Two arms of a scissor lift hang from fixed pivots at the front of a slide, and this piece ties those pivots to it. The slide's body is a 60 mm wide aluminium channel with a 7 mm floor and side walls from 21 to 30 mm off centre; its underside is the datum. The pivot axis runs crosswise 8 mm above that underside, and the arms' bushes bear on faces 47 mm either side of centre, held by shoulder screws with M5 × 8 thread. When the lift shuts, the parts below rise toward the datum: the lug of the lower pivots to 23 mm under it, the front ends of the lift's two inner arms, 41 to 47 mm off centre, to 19 mm, and the lift's motor, which begins 34 mm behind the pivot axis, to 11 mm. The pivots together carry up to about 200 N, as the welding head hangs ahead of them and the whole stage can tilt by 30 degrees. The lift works indoors near weld spatter. Yearly need: 150.

The pivot axis lies above the slide's underside, so a flat plate with blocks under it can't reach it. The yoke is a plate with an ear up each side of the channel, milled from one piece of 6061-T6 so that both threads share one axis, then black anodised.

The ears begin 30.8 mm from the centre, 0.8 mm off the channel, and run out to the 47 mm bearing faces. That gives 16.2 mm of metal, so the M5 threads can be blind and 10 mm deep, and the screws never touch the slide.

The plate is 10 mm thick and 47 mm long, which leaves 13 mm to the lug that rises below and 9 mm to the inner arms. The plate ends 35 mm behind the pivot axis, so the motor reaches under its last millimetre and clears it by only 1 mm; the plate can't be thicker there. Four M4 × 12 screws, their heads sunk 4.5 mm, hold it 25.5 mm off centre. There they go up under the channel's side walls, where the thread can be deeper than the 7 mm floor. The 200 N load is small for them.

The part in CadQuery (millimetres):

```python
"""Front yoke. The slide's underside is z = -207, and its front is toward -y."""

import cadquery as cq

Y_BASE = -207
SLIDE_W = 60
SLIDE_WALL_Y = 25.5
YOKE_SCREW_Y = (-72, -58)
PIVOT_Y, PIVOT_Z, OUTER_X = -87, -199, 47
PITCH = {2: 0.4, 2.5: 0.45, 3: 0.5, 4: 0.7, 5: 0.8, 6: 1, 8: 1.25, 10: 1.5}
CLEAR = {2: 2.4, 3: 3.4, 4: 4.5, 5: 5.5, 6: 6.6, 8: 9, 10: 11}
COUNTERBORE = {3: 6, 4: 8, 5: 10, 6: 11, 8: 15, 10: 18}


def drill(body, plane, points, d, depth):
    return body.copyWorkplane(plane).pushPoints(points).circle(d / 2).cutBlind(depth)


def tap(body, plane, points, m, depth):
    """A blind thread, with its core hole drilled on beyond it."""
    way = 1 if depth > 0 else -1
    core = round(abs(depth) + 2.5 * PITCH[m] + 0.49)
    body = drill(body, plane, points, m, depth)
    return drill(body, plane, points, round(m - PITCH[m] + 0.001, 1), way * core)


def counterbore(body, plane, points, m, depth, through):
    body = drill(body, plane, points, CLEAR[m], through)
    return drill(body, plane, points, COUNTERBORE[m], depth)


YOKE_SCREWS = [(x, y) for x in (-SLIDE_WALL_Y, SLIDE_WALL_Y) for y in YOKE_SCREW_Y]


def eared(half, y0, y1, under, floor):
    """A plate under the Y slide with an ear up each side of it."""
    side = [(half, under), (half, PIVOT_Z + 9), (SLIDE_W / 2 + 0.8, PIVOT_Z + 9), (SLIDE_W / 2 + 0.8, floor)]
    return (
        cq.Workplane("XZ", origin=(0, y1, 0))
        .polyline(side + [(-x, z) for x, z in side[::-1]])
        .close()
        .extrude(y1 - y0)
    )


part = eared(OUTER_X, PIVOT_Y - 12, YOKE_SCREW_Y[1] + 6, Y_BASE - 10, Y_BASE)
part = counterbore(part, cq.Workplane("XY", origin=(0, 0, Y_BASE - 10)), YOKE_SCREWS, 4, 4.5, 10)
for s in (-1, 1):
    part = tap(part, cq.Workplane("YZ", origin=(s * OUTER_X, 0, 0)), [(PIVOT_Y, PIVOT_Z)], 5, -s * 10)

result = part
```
